The pointed end of this quadcopter's upper plate stands out behind the tail post, where branches and stones can strike it. Give that end a guard.

Datum: the tail post's axis, heights from the lower plate's top face.

- The post is 23 mm tall and 6 mm across at both ends, slimmer between.
- The upper plate lies on it, 2.5 mm thick. Its end is a V, flanks 40° to the centre line, rounded to 5 mm radius and reaching 5.2 mm behind the axis.
- The lower plate ends in a 5 mm radius about the same axis.
- A transmitter carrier comes within 6.8 mm of the axis from the front, up to 6.5 mm high.

The guard goes on the post before the plates are closed. It sees knocks, scraping, water and sun, but no steady load. A thousand a year.

The guard has to give and spring back, so it is TPU, moulded in one piece.

A sleeve fills the full 23 mm between the plates, so it cannot ride up or down. Its bore starts at 6.1 mm, 0.1 mm over the post's collar, and widens upwards by 0.6° a side so that it leaves the core. The outside tapers with it, which keeps the wall at 1.5 mm. At under 5 mm radius the sleeve stays clear of the transmitter carrier.

At the top a 2 mm flange lies under the upper plate. From it a rim rises 2.5 mm, flush with the plate's upper face, and is about 2 mm thick behind the tip. The rim's inside follows the V of the plate with about 0.1 mm of play, which also keeps the sleeve from turning on its round post.

The model, in CadQuery:

```python
"""Tail bumper."""

from math import radians, tan
import cadquery as cq

PLATE_T = 2.5
STANDOFF_H = 23
EDGE = 0.5  # chamfer at the lower mouth of the bore
PLAY = 0.1
TAIL_Y = 63
TOP_TIP = (0, 71, 5)
TAIL_SHOULDER = (17.7, 50, 5)
COLLAR_D = 6
BUMPER_SIDE = [(4.6, -5.6, 3), (8.4, -2.9, 0), (9.8, -1.5, 0.6), (4.3, 7.3, 2)]
BUMPER_FLANGE_T, SLEEVE_D, SLEEVE_BORE, SLEEVE_DRAFT = 2, 9.6, COLLAR_D + PLAY, 0.6


def both_sides(side):
    """A whole outline from its +x half; points on the centre line stand once."""
    return [*side, *((-x, y, r) for x, y, r in reversed(side) if x)]


def prism(corners, z, height):
    """The upright plate from z through corners (x, y, radius)."""
    body = cq.Workplane("XY", origin=(0, 0, z)).polyline([c[:2] for c in corners]).close().extrude(height)
    for x, y, r in corners:
        if r:
            body = body.edges(cq.selectors.NearestToPointSelector((x, y, z + height / 2))).fillet(r)
    return body


flange = prism(both_sides(BUMPER_SIDE), STANDOFF_H - BUMPER_FLANGE_T, BUMPER_FLANGE_T + PLATE_T)
plate_tip = prism(
    both_sides([
        (TAIL_SHOULDER[0] + PLAY, TAIL_SHOULDER[1] - TAIL_Y, 0),
        (0, TOP_TIP[1] - TAIL_Y + 1.5 * PLAY, TOP_TIP[2] + PLAY),
    ]),
    STANDOFF_H,
    PLATE_T,
)
taper = STANDOFF_H * tan(radians(SLEEVE_DRAFT))
sleeve = (
    cq.Workplane("XZ")
    .polyline([(0, 0), (SLEEVE_D / 2 - taper, 0), (SLEEVE_D / 2, STANDOFF_H), (0, STANDOFF_H)])
    .close()
    .revolve(360, (0, 0), (0, 1))
)
bore = (
    cq.Workplane("XZ")
    .polyline([
        (0, 0),
        (SLEEVE_BORE / 2 + EDGE, 0),
        (SLEEVE_BORE / 2, EDGE),
        (SLEEVE_BORE / 2 + taper, STANDOFF_H),
        (0, STANDOFF_H),
    ])
    .close()
    .revolve(360, (0, 0), (0, 1))
)

result = flange.cut(plate_tip).union(sleeve).cut(bore)
```
